- Two of these posts end the rotation of an instrument head. One stands on the fixed base and the other hangs from the head, and they meet side on.
- The two mounting faces are parallel and 22 mm apart. Each has an M5 thread, 8.5 mm deep, at 48 mm from the rotation axis.
- The head must turn freely through 352 to 354° between contacts.
- The drive can push with 10.3 N m when it runs into the stop.
- Both posts stand outdoors in the open gap, in rain and dust.
- 600 a year, fitted with an ordinary spanner.

The free turn sets the thickness where the posts meet. Two 3 mm tips at 48 mm radius touch 3.6° either side of dead centre, which leaves 352.8°.

Each post is 12.3 mm tall, so in the 22 mm gap the tips overlap by 2.6 mm. Only the last 3.3 mm is thin. Below it a short cone leads to a hexagon 8 mm across flats, which takes the spanner and gives a broad seat.

The drive pushes with 10.3/0.048 = 215 N. About 2 mm above the tip's root, that bends the 3 mm section to roughly 160 MPa. At the seat the moment is 2.4 N m, and an M5 stud tightened to 2 kN holds 2 kN × 4 mm = 8 N m before the post rocks. A blow at full speed remains to be tested.

Stainless 303 hexagon bar needs no coating and turns easily. The 7 mm stud has a thread relief so that the shoulder seats fully.

CAD program (CadQuery, mm):

```python
"""Pan stop. A hexagon post with a stud below z = 0; the thin tip leaves the head its whole turn."""

import math

import cadquery as cq

PITCH = {2: 0.4, 3: 0.5, 4: 0.7, 5: 0.8, 6: 1}
LEAD_IN = 0.5
PAN_STOP_FLATS = 8
PAN_STOP_TIP = 3
PAN_STOP_BODY = 9
PAN_STOP_L = 12.3
PAN_STOP_STUD = 7


def half_section(*points):
    """(radius, z) corners of a turned piece."""
    return cq.Workplane("XZ").polyline(points).close()


def hexagon(flats, z=0):
    return cq.Workplane("XY", origin=(0, 0, z)).polygon(6, flats / math.cos(math.radians(30)))


r, tip, relief = PAN_STOP_FLATS / 2, PAN_STOP_TIP / 2, 2.5 - 0.7 * PITCH[5]
stop = (
    half_section((0, -PAN_STOP_STUD), (2.5 - LEAD_IN, -PAN_STOP_STUD), (2.5, -PAN_STOP_STUD + LEAD_IN),
                 (2.5, -1.5), (relief, -1.5), (relief, 0),
                 (r + 1, 0), (r + 1, PAN_STOP_BODY - 2), (tip, PAN_STOP_BODY),
                 (tip, PAN_STOP_L - 0.3), (tip - 0.3, PAN_STOP_L), (0, PAN_STOP_L))
    .revolve(360, (0, 0, 0), (0, 1, 0))
    .edges(cq.selectors.NearestToPointSelector((0, 0, PAN_STOP_BODY)))
    .fillet(0.5)
    .intersect(hexagon(PAN_STOP_FLATS).extrude(PAN_STOP_L, both=True))
)

result = stop
```
